The upper half of a wrist housing for air valves, on a rehabilitation glove. It closes the box, keeps the valves down and carries the brand's badge.

Datum: x = 0 on the valves' axes, x toward the forearm, z = 0 at the joint and through the tubes.

- Base: x = 7 to 38.5, 59 mm wide, corners 9 mm at the forearm and 3.2 mm in front. Its rebate starts 1.05 mm in and is 1.4 mm deep.
- Valves at y = ±7.75 and ±23.25, in cups open at the top. Behind each 9 mm barrel, a slot 4.6 mm wide holds a 4.4 mm stem. The valves are pushed in from the front, 5 mm barb first, with this part already in place and the base still off.
- Tubes, 7 mm over the barbs, pass the front wall; 4.4 mm stems pass the rear at y = ±16.5.
- Distributor: top at z = 4.2, x = 21 to 28.6.
- Screws from below at x = 15, y = ±15.5, reaching z = 4.9.
- Handles turn at z = 8.5.
- Badge film 0.5 mm thick, at least 45 x 20 mm.
- 30,000 a year.

Handles sweep over the top at z = 8.5, so the cover stops at 7.5. Under the film its roof is 2.2 mm thick. It is an ABS moulding from two plates, since all its features draw along z.

- Four keepers reach forward from the front wall into the cups' rear slots. They are 4.2 mm wide in the 4.6 mm slots and end at z = 2.6. The 5 mm barb just slides in beneath them, and the stem behind it can't lift out.
- A lip 1.2 mm deep enters the base's rebate with 0.15 mm of play and locates the halves. It is cut away where tubes and stems pass.
- Two ribs end at z = 4.5, 0.3 mm above the distributor, and keep it in place without bending the cover.
- Screw bosses have 1.7 mm pilot holes to z = 5.5, which clears the screws' tips.
- A recess 0.5 mm deep inside a 1.6 mm rim takes the badge film flush and protects its edge.

The part in CadQuery (millimetres):

```python
"""Manifold cover."""

from math import radians, tan
import cadquery as cq

DRAFT = 0.7
FIT, PLAY = 0.1, 0.2
TUBE_HOLE_D = 7.6
STEM_D = 4.4
BARB_D = 5
BARREL_D = 9
VALVE_PITCH = 15.5
VALVE_YS = [VALVE_PITCH * (1.5 - i) for i in range(4)]
BOX_X0 = 7
BOX_X1 = 38.5
BOX_W = 59
BOX_TOP = 7.5
BOX_WALL = 2.2
BOX_R = 9
BOX_FRONT_R = 3.2
PLATE_T, PLATE_RIM = 0.5, 1.7
LIP_H = 1.2
LIP_INSET = 1.2
COVE_R = 0.6
PORT_Y = 16.5
CUP_D = 12.8
CUP_TOP = 5.6
CUP_BORE = BARREL_D + 0.3
CUP_SLOT_W = STEM_D + PLAY
KEEPER_Z = BARB_D / 2 + FIT
GALLERY_X0 = 21
GALLERY_X1 = 28.6
GALLERY_TOP = 2.9
LID_T = 1.3
DIRECTOR_H = 0.3
SCREW_D = 2.2
PILOT_D = 1.7
SCREW_SPOTS = [(15, VALVE_PITCH), (15, -VALVE_PITCH)]


def box(x0, x1, width, z0, z1, y=0):
    return cq.Workplane(origin=(x0, y, z0)).box(x1 - x0, width, z1 - z0, centered=(False, True, False))


def box_plan(inset=0):
    return (
        cq.Sketch()
        .push([((BOX_X0 + BOX_X1) / 2, 0)])
        .rect(BOX_X1 - BOX_X0 - 2 * inset, BOX_W - 2 * inset)
        .reset()
        .vertices(">X")
        .fillet(BOX_R - inset)
        .reset()
        .vertices("<X")
        .fillet(BOX_FRONT_R - inset)
        .reset()
    )


def tube_ways():
    """Where the tubes pass the front wall, and where the rear wall steadies the stems of the two ports."""
    return ([(CUP_D / 2 - FIT, BOX_X0 + BOX_WALL + 1, y, TUBE_HOLE_D) for y in VALVE_YS]
            + [(BOX_X1 - BOX_WALL - 1, BOX_X1 + 20, y, STEM_D + 2 * PLAY) for y in (PORT_Y, -PORT_Y)])


def post(x, y, z0, z1, d, draft=DRAFT):
    """Drafted from its root at z0, down to z1."""
    h = z0 - z1
    return cq.Workplane(obj=cq.Solid.makeCone(
        d / 2, d / 2 - h * tan(radians(draft)), h, cq.Vector(x, y, z0), cq.Vector(0, 0, -1)))


roof = BOX_TOP - PLATE_T - BOX_WALL
cavity = (
    cq.Workplane(origin=(0, 0, -LIP_H))
    .placeSketch(box_plan(BOX_WALL))
    .extrude(roof + LIP_H, taper=1)
    .faces(">Z")
    .edges()
    .fillet(COVE_R)
)
lip = cq.Workplane().placeSketch(box_plan(LIP_INSET)).extrude(-LIP_H)
plate = cq.Workplane(origin=(0, 0, BOX_TOP)).placeSketch(box_plan(PLATE_RIM)).extrude(-PLATE_T)

part = (
    cq.Workplane()
    .placeSketch(box_plan())
    .extrude(BOX_TOP, taper=1)
    .faces(">Z")
    .edges()
    .fillet(0.9)
    .union(lip)
    .cut(cavity)
    .cut(plate)
)
for x, y in SCREW_SPOTS:
    part = part.union(post(x, y, roof, 0, 2.2 * SCREW_D))
    part = part.cut(cq.Workplane(origin=(x, y, 0)).circle(PILOT_D / 2).extrude(roof + 0.7, both=True))
for y in (PORT_Y, -PORT_Y):  # ribs that hold the distributor down
    part = part.union(box(GALLERY_X0, GALLERY_X1, 1.1, GALLERY_TOP + DIRECTOR_H + LID_T, roof, y / 1.5))
for y in VALVE_YS:  # keepers that shut each cup's rear slot above the valve's stem
    part = part.union(box(CUP_BORE / 2 + 0.3, BOX_X0 + 1, CUP_SLOT_W - 2 * PLAY, KEEPER_Z, CUP_TOP, y))
for x0, x1, y, d in tube_ways():
    part = part.cut(cq.Workplane("YZ", origin=(x0, y, 0)).circle(d / 2).extrude(x1 - x0))
    part = part.cut(box(x0, x1, d, -LIP_H, 0, y))

result = part
```
